Between the coils and the steel core of a 24 V motor there has to be insulation in every slot: 36 slots a motor, 18,000 pieces a year.

Measured from the motor's axis, the slot's root is at radius 42 mm and 3.3 mm wide. Its sides open to 5.3 mm at radius 53.2 mm. From there two shoes close in to a mouth 2 mm wide at radius 54.1 mm. The root corners and the corners under the shoes are rounded 0.4 mm. The core is 24.85 mm high and has a 0.5 mm insulating sheet on each end.

Wire of 0.9 mm is wound in through the mouth and pulled tight round the teeth. At radius 48 mm the slot is 4.4 mm wide and must hold wires 3.7 mm wide in all. The wound core is then dipped in varnish and baked.

The wires leave 4.4 − 3.7 = 0.7 mm at the tightest radius, and two walls have to share it. Polyester film of 0.19 mm takes 0.38 mm and leaves 0.3 mm for laying the wire. At 24 V the film's job is to withstand winding more than voltage.

One strip follows the slot's wall from under one shoe, round the root, to under the other. Its bends match the slot's 0.4 mm corners, so it lies flat against the steel. It ends 0.2 mm short of the mouth's edge, out of the way of the incoming wire.

It is 26.45 mm long and stands 0.3 mm proud of both end sheets, where the wire turns over the edge of the core. The blank is laser-cut and creased over a warm form, which needs no die. The tight coil and the varnish hold it.

CAD program (FreeCAD, mm):

```python
"""Slot liner."""

import FreeCAD as App
import Part
from FreeCAD import Vector

SLOTS = 36
STATOR_D = 110
SHEET, SHEETS = 0.35, 71  # the core's steel sheets; one more or less makes up for their varying thickness
STACK = SHEET * SHEETS
YOKE_R, SHOE_R = 42, 53.2
TOOTH, SLOT_OPENING, SHOE_TIP, SLOT_FILLET = 4, 2, 0.9, 0.4
INSULATOR = 0.5
LINER, LINER_CUFF, LINER_TOE = 0.19, 0.3, 0.2  # polyester film; it stands proud of both insulators, and ends this far short of the slot's opening
LINER_LENGTH = STACK + 2 * (INSULATOR + LINER_CUFF)


def slot_outline():
    """The corners of a slot on the +x axis, from outside round to outside."""
    turn = App.Rotation(Vector(0, 0, 1), 180 / SLOTS)
    flank = [turn.multVec(Vector(r, -TOOTH / 2, 0)) for r in (SHOE_R, YOKE_R)]
    side = [Vector(STATOR_D / 2 + 1, SLOT_OPENING / 2, 0), Vector(STATOR_D / 2 - SHOE_TIP, SLOT_OPENING / 2, 0), *flank]
    return side + [Vector(p.x, -p.y, 0) for p in reversed(side)]


def liner_corners():
    """Round the slot's wall, from under one shoe to under the other."""
    _, tip, shoe, root = slot_outline()[:4]
    side = [tip + (shoe - tip).normalize() * LINER_TOE, shoe, root]
    return side + [Vector(p.x, -p.y, 0) for p in reversed(side)]


def liner_side(inset):
    """One side of the film, this far in from the slot's wall: its edges and its two ends."""
    corners = liner_corners()
    normals = [Vector(p.y - q.y, q.x - p.x, 0).normalize() for p, q in zip(corners, corners[1:])]  # into the slot
    radius = SLOT_FILLET - inset
    start = here = corners[0] + normals[0] * inset
    edges = []
    for corner, n1, n2 in zip(corners[1:-1], normals, normals[1:]):
        centre = corner + (n1 + n2) * (SLOT_FILLET / (1 + n1.dot(n2)))
        first = centre - n1 * radius
        middle = centre - (n1 + n2).normalize() * radius
        last = centre - n2 * radius
        edges.append(Part.LineSegment(here, first).toShape())
        edges.append(Part.Arc(first, middle, last).toShape())
        here = last
    end = corners[-1] + normals[-1] * inset
    edges.append(Part.LineSegment(here, end).toShape())
    return edges, start, end


outer, outer_start, outer_end = liner_side(0)
inner, inner_start, inner_end = liner_side(LINER)
far_end = Part.LineSegment(outer_end, inner_end).toShape()
near_end = Part.LineSegment(inner_start, outer_start).toShape()
profile = Part.Face(Part.Wire([*outer, far_end, *reversed(inner), near_end]))
profile.translate(Vector(0, 0, -LINER_LENGTH / 2))
liner = profile.extrude(Vector(0, 0, LINER_LENGTH))

result = liner
Part.show(result)
```
